Design the port screw of a model submarine that steers by two side propellers. One is needed.

The motor's shaft is 0.8 mm in diameter and points astern. Its end stands 5.5 mm from the motor's face, and the fixed tail of the pod ends at 2.3 mm. The screw must never rub on that tail. It is pushed on by hand tools, with nothing else to hold it, and must come off again when a motor is changed.

For going ahead it turns anticlockwise, seen from astern; it also runs in reverse. About 0.16 mN·m is left for it at 11,000 rpm, and we hope for 0.1 N of thrust at rest in fresh water.

Turning anticlockwise for ahead makes this a left-handed screw. A single sculpted piece like this is printed in PA12 powder, and only its bore is drilled.

The shaft gives 0.16 mN·m × 1,150 rad/s = 0.18 W. Over an 11 mm disc, 0.1 N needs at least 0.07 W, which leaves a fair margin for the losses of such small blades. A pitch of 6 mm moves 1.1 m/s at that speed without slip. The four blades have oval sections, alike in both directions, 0.8 mm thick near the root and 0.4 mm at the tip.

The 2.4 mm hub is drilled to 0.75 mm, a press fit of 0.05 mm. The bore is 2.9 mm deep and 3.2 mm of shaft stands out, so the shaft bottoms and leaves a running gap of 0.3 mm. The blades sit 5 mm along the 7.2 mm hub, beyond the end of the bore, so the pressed length is plain.

The model, in CadQuery:

```python
"""Port propeller. Left-handed: the mirror image of the starboard one."""

import math
import cadquery as cq

DRILL_POINT = 118


def tan(degrees):
    return math.tan(math.radians(degrees))


SHAFT_L = 5.5
TAIL_WALL = 2.3
PROP_D, PROP_PITCH, BLADES = 11, 6, 4
BLADE = [(0.15, 1.6, 0.8), (0.4, 2.4, 0.7), (0.65, 3.3, 0.6), (0.87, 2.9, 0.5), (1, 1.2, 0.4)]
HUB_D, HUB_L, HUB_GAP, BLADE_AT = 2.4, 7.2, 0.3, 5
HUB_BORE = 0.75  # drilled 0.05 under the shaft, as the motor's maker asks
HUB_BORE_L = SHAFT_L - TAIL_WALL - HUB_GAP  # the shaft bottoms in it, and that sets the running gap


def turned(points):
    """A round piece, from the (radius, z) corners of half its section."""
    return cq.Workplane("XZ").polyline(points).close().revolve(360, (0, 0), (0, 1))


def drilled(diameter, depth):
    """The room that a twist drill leaves, from z = 0 down."""
    return turned([(0, 0), (0, -depth - diameter / 2 / tan(DRILL_POINT / 2)), (diameter / 2, -depth), (diameter / 2, 0)])


def propeller(diameter, blades, hub_l, blade_at):
    """A right-handed screw; its hub runs from z = 0 away from the motor."""
    sections = []
    for share, chord, thickness in BLADE:
        radius = share * diameter / 2
        pitch_angle = math.degrees(math.atan(PROP_PITCH / (2 * math.pi * radius)))
        section = cq.Workplane("YZ", origin=(radius, 0, blade_at)).ellipse(chord / 2, thickness / 2, rotation_angle=pitch_angle)
        sections.append(section.val())
    blade = cq.Workplane(obj=cq.Solid.makeLoft(sections))

    screw = cq.Workplane("XY").circle(HUB_D / 2).extrude(hub_l).faces(">Z").edges().fillet(0.5)
    for i in range(blades):
        screw = screw.union(blade.rotate((0, 0, 0), (0, 0, 1), i * 360 / blades))
    return screw.cut(drilled(HUB_BORE, HUB_BORE_L).rotate((0, 0, 0), (1, 0, 0), 180))


def make_starboard_propeller():
    return propeller(PROP_D, BLADES, HUB_L, BLADE_AT)


result = make_starboard_propeller().mirror("XZ")
```
